Carries torque from a gearmotor to the toothed pulley of a rubber track, and takes the track's pull so that the gearmotor doesn't. Positions run outward from the end of the motor's shaft.

- Coupling: a cross slot 6.05 mm wide, open from -0.5 to 5 mm, in a 20 mm body. It must be free to slide along the slot.
- Lip seal for 17 mm: 6 to 11 mm.
- Bearing 6903 (17 mm bore): 11.5 to 18.5 mm.
- Pulley hub, 12 mm bore, with a keyway for a 4 x 4 x 12 key: 20 to 33.5 mm.
- Loose distance ring, then bearing 6800 (10 mm bore): 39.5 to 44.5 mm. Hub, ring and bearing are to be clamped together from the outer end.
- Torque 3.3 N m, with peaks of 7 N m. The track pulls with up to 167 N at 17.5 mm.
- Dusty air outside the seal; 300 a year.

The shaft is turned from bar, with seats of 17, 12 and 10 mm. Seal and inner bearing go on from the motor's end, and the pulley from the other. Free-cutting 303 stainless suits the turning and won't rust under the seal.

A tenon 6 mm thick and 15 mm across fits the coupling's slot. At 7 N m its torsional stress is about 50 MPa, and no set screw carries torque. The 17 mm seat serves both seal and bearing. A lead-in of 0.3 mm, as on the other edges, would leave its edge toward the motor 16.4 mm across, and the seal's lip, about 16 mm when slack, would catch on it. So that edge is a smooth taper from 15 to 17 mm, at 30° to the axis and 1.7 mm long. The taper reaches 1.2 mm under the seal, which is therefore fitted with its lip toward the bearing and the dust, where the seat has its full 17 mm.

Next comes a 21 mm collar, 1.5 mm wide. The bearing's inner ring lies against one side and the pulley's hub against the other. The keyway is 2.5 mm deep in the 12 mm seat.

An M6 thread in the outer end takes the clamping screw. The 12 mm seat ends 0.3 mm inside the hub, and the shaft 0.3 mm inside the bearing, so the screw clamps the stack and not the shaft's own shoulders.

The model, in CadQuery:

```python
"""Drive shaft. z runs outward from the tenon's end, which lies 0.5 mm beyond the end of the motor's shaft, in the coupling's cross slot."""

import cadquery as cq

RIGHT, LEFT = -1, 1
SIDES = (RIGHT, LEFT)
PITCH = {2.5: 0.45, 3: 0.5, 4: 0.7, 5: 0.8, 6: 1.0, 8: 1.25}  # metric coarse threads
EDGE = 0.3  # lead-in on turned edges
SLIP = 0.04
RING_TIGHT = 0.01
PULLEY_W = 42
HUB_DEPTH = 5
RECESS_DEPTH = 23.5
SEAT_D = 12
KEY_W = 4
KEY_L = 12
KEY_SINK = 2.5
B6800 = (10, 19, 5)
B6903 = (17, 30, 7)
PLATE_T, INNER_Y, TRACK_GAP = 6, 80, 44
GAP_Y = INNER_Y + PLATE_T
OUTER_Y = GAP_Y + TRACK_GAP
PULLEY_Y = GAP_Y + (TRACK_GAP - PULLEY_W) / 2
MOTOR_FLATS = 6
MOTOR_FLAT_L = 10
COUPLING_L = 15
TENON_D, TENON_L, END_PLAY = 15, COUPLING_L - MOTOR_FLAT_L, 0.5
SLEEVE_L = 23
COUPLING_Y = INNER_Y + 0.5
SHAFT_Y = COUPLING_Y + MOTOR_FLAT_L + END_PLAY
SHAFT_COLLAR = GAP_Y + SLEEVE_L - SHAFT_Y
SHAFT_SEAT = PULLEY_Y + RECESS_DEPTH - SHAFT_Y
SHAFT_STEP = PULLEY_Y + PULLEY_W - HUB_DEPTH - 0.3 - SHAFT_Y
SHAFT_L = OUTER_Y + B6800[2] - 0.3 - SHAFT_Y
KEY_Z = (SHAFT_SEAT + SHAFT_STEP) / 2


def turned(points):
    """A closed outline of (radius, z), revolved about z."""
    return cq.Workplane("XZ").polyline(points).close().revolve(360, (0, 0), (0, 1))


def tap_drill_depth(d, depth):
    return depth + 3 * PITCH[d]


def tapped(d, depth):
    """A blind thread that runs down from z = 0, with its tapping drill beyond it."""
    core, end = (d - PITCH[d]) / 2, tap_drill_depth(d, depth)
    return turned([(0, 0), (d / 2, 0), (d / 2, -depth), (core, -depth), (core, -end), (0, -end - 0.6 * core)])


SHAFT_THREAD_L, SHAFT_COLLAR_D = 12, 21

tenon_r = TENON_D / 2
seal_r = (B6903[0] + RING_TIGHT) / 2
collar_r = SHAFT_COLLAR_D / 2
seat_r = (SEAT_D - SLIP) / 2
end_r = (B6800[0] - RING_TIGHT) / 2

shaft = turned([
    (0, 0),
    (tenon_r - EDGE, 0),
    (tenon_r, EDGE),
    (tenon_r, TENON_L),
    # The seal's lip rides up this taper, at 30 degrees to the axis, onto its seat
    (seal_r, TENON_L + 3 ** 0.5 * (seal_r - tenon_r)),
    (seal_r, SHAFT_COLLAR),
    (collar_r - EDGE, SHAFT_COLLAR),
    (collar_r, SHAFT_COLLAR + EDGE),
    (collar_r, SHAFT_SEAT - EDGE),
    (collar_r - EDGE, SHAFT_SEAT),
    (seat_r, SHAFT_SEAT),
    (seat_r, SHAFT_STEP - EDGE),
    (seat_r - EDGE, SHAFT_STEP),
    (end_r, SHAFT_STEP),
    (end_r, SHAFT_L - EDGE),
    (end_r - EDGE, SHAFT_L),
    (0, SHAFT_L),
])

flats = (
    cq.Workplane("XY")
    .pushPoints([(s * (MOTOR_FLATS + TENON_D) / 2, 0) for s in SIDES])
    .box(TENON_D, TENON_D, 2 * TENON_L)
)
keyway = (
    cq.Workplane("XZ", origin=(0, SEAT_D / 2 - KEY_SINK, KEY_Z))
    .slot2D(KEY_L, KEY_W, 90)
    .extrude(-KEY_W)
)

result = (
    shaft
    .cut(flats)
    .cut(tapped(6, SHAFT_THREAD_L).translate((0, 0, SHAFT_L)))
    .cut(keyway)
)
```
